- Closes a slanted rear corner of a drone's body and stiffens it in shear.
- Datum: middle of the wall's foot, on the floor's top face.
- The deck's underside lies 102 mm higher.
- The corner's two edges are 46.7 mm apart; a neighbouring wall and a frame end there and must not be touched.
- Floor, 4 mm thick, has a slot 17.6 × 2.2 at the datum. The deck, 3 mm thick, has one 17.6 × 2.6 right above. Their ends are rounded to 0.8 mm.
- The deck is lowered on last, over several walls at once.
- Up to 90 N of rotor lift acts between deck and floor here.
- Splashes outside, live battery leads inside. 100 a year.

If a battery lead inside chafes through, an insulating wall can't short it, so the wall is phenolic laminate. A router cuts the whole outline from 2 mm sheet, which fits the 2.2 mm floor slot with room for adhesive.

The panel is 44.7 × 102 mm and stops 1 mm short of each corner. The gaps left at its two ends would let splashes in to the live leads, so a bead of neutral-cure silicone fills each of them once the wall is bonded at foot and head. Only this soft bead reaches the neighbours. A tab 16 mm wide and 2 mm high stands at foot and head. Neither comes through its plate. If the foot's bond alone took the 90 N, its two faces, about 30 mm² each, would see 1.5 MPa. The head's tab has 0.3 mm of play at each face and 0.8 mm at each end, so left dry it would pass on neither lift nor shear. It is bonded too, with gap-filling epoxy put into the deck's slot just before the deck is lowered on. Its faces are as large as the foot's, so the 90 N would put 1.5 MPa on them too.

A router can't cut a sharp inside corner, and a radius at the tab's root would hold the wall off the floor. So each root has a round relief of 0.8 mm radius, cut into the tab's side, and the shoulders seat flat. The tabs' corners are chamfered by 0.3 mm, to help the deck find them all.

The part in FreeCAD (millimetres):

```python
"""Tail wall. x runs along it and y points up; z = 0 is its inner face, 1 mm inward of the datum."""

import FreeCAD as App
import Part
from FreeCAD import Vector
from math import hypot

FLOOR_Z, DECK_Z = 228, 334
FLOOR_T = 4
PLATE_T = 2
BOX_Z = FLOOR_Z + FLOOR_T
BOX_H = DECK_Z - BOX_Z
BOX_Y = 100
SIDE_END = -116
TAIL_X = -150
TAIL_Y = 68
TAB_W = 16
TAB_LEAD = 0.3
ROUTER_R = 0.8
TAIL_TABS = (0,)
TAIL_WALL_L = hypot(TAIL_X - SIDE_END, TAIL_Y - BOX_Y)


def wall_outline(start, end, tabs):
    """A wall of the box, with tabs into floor and deck; the reliefs beside them lie inside the slots."""
    edges = []
    for y, out in ((0, -1), (BOX_H, 1)):
        tip = y + out * PLATE_T
        lead = tip - out * TAB_LEAD
        relief_mid = y + out * ROUTER_R
        relief_end = y + out * 2 * ROUTER_R
        last = Vector(start, y, 0)
        for x in tabs:
            left, right = x - TAB_W / 2, x + TAB_W / 2
            root_left, root_right = Vector(left, y, 0), Vector(right, y, 0)
            tab = [
                Vector(left, relief_end, 0),
                Vector(left, lead, 0),
                Vector(left + TAB_LEAD, tip, 0),
                Vector(right - TAB_LEAD, tip, 0),
                Vector(right, lead, 0),
                Vector(right, relief_end, 0),
            ]
            edges.append(Part.LineSegment(last, root_left).toShape())
            edges.append(Part.Arc(root_left, Vector(left + ROUTER_R, relief_mid, 0), tab[0]).toShape())
            edges.extend(Part.makePolygon(tab).Edges)
            edges.append(Part.Arc(tab[-1], Vector(right - ROUTER_R, relief_mid, 0), root_right).toShape())
            last = root_right
        edges.append(Part.LineSegment(last, Vector(end, y, 0)).toShape())
    for x in (start, end):
        edges.append(Part.LineSegment(Vector(x, 0, 0), Vector(x, BOX_H, 0)).toShape())
    return Part.Face(Part.Wire(Part.sortEdges(edges)[0]))


def make_tail_wall():
    """Both tabs are bonded into their slots; then silicone fills the upright gaps at the wall's ends."""
    outline = wall_outline(1 - TAIL_WALL_L / 2, TAIL_WALL_L / 2 - 1, TAIL_TABS)
    return outline.extrude(Vector(0, 0, PLATE_T))


result = make_tail_wall()
Part.show(result)
```
